Two nested disc springs, 31.5 mm outside and 16.3 mm inside, press with 7.7 kN on their outer edge when a friction lock is shut, and this piece must spread that force on a milled aluminium face. A 20 mm pin stands 1 to 3 mm out of the face on the same axis, and round it, on 16.5 mm radius, four 7.5 mm pockets hold coil springs of 7 mm that lift the piece by 0.35 mm when the lock opens. There is free room to 54 mm diameter, where a cable runs past, and 20 are needed a year.

The disc springs' edge would dig into aluminium, so a steel ring lies between. It is turned from 42CrMo4 bar that is sold hardened and tempered, which saves a heat treatment.

At 42 mm outside it covers the coil springs, which reach out to 40 mm. Less the pockets, about 890 mm² bear on the face: 7,700 / 890 = 8.7 MPa.

A recess 32 mm wide and 2 mm deep centres the disc springs. The floor under them is 3 mm thick, so at its highest setting the pin comes level with the springs' seat and no higher. The floor also has to bridge the pockets, which lie right under the loaded edge. At 78 N/mm that gives 78 × 7.5² / 8 / (11 × 3² / 6) = 33 MPa. The 20.1 mm bore guides the ring on the pin as it lifts.

CAD program (CadQuery, mm):

```python
"""Lock ring. The seat of the disc springs. It lies on the aluminium face (z = 0) while the lock is shut, and rides on the coil springs while it is open."""

import cadquery as cq

PIVOT_NUT_M = 20  # DIN 981
ARM_DISC_SPRING_D = 31.5  # DIN 2093
RING_D = 42
RING_T = 5
RING_FLOOR = 3
PIVOT_D = PIVOT_NUT_M

RING_OUTSIDE = [(RING_D / 2, 0), (RING_D / 2, RING_T - 0.5), (RING_D / 2 - 0.5, RING_T)]
RING_INSIDE = [(PIVOT_D / 2 + 0.05, 0), (PIVOT_D / 2 + 0.05, RING_FLOOR), (ARM_DISC_SPRING_D / 2 + 0.25, RING_FLOOR), (ARM_DISC_SPRING_D / 2 + 0.25, RING_T)]

ring = (
    cq.Workplane("XZ")
    .polyline(RING_OUTSIDE + RING_INSIDE[::-1])
    .close()
    .revolve(360, (0, 0), (0, 1))
)

result = ring
```
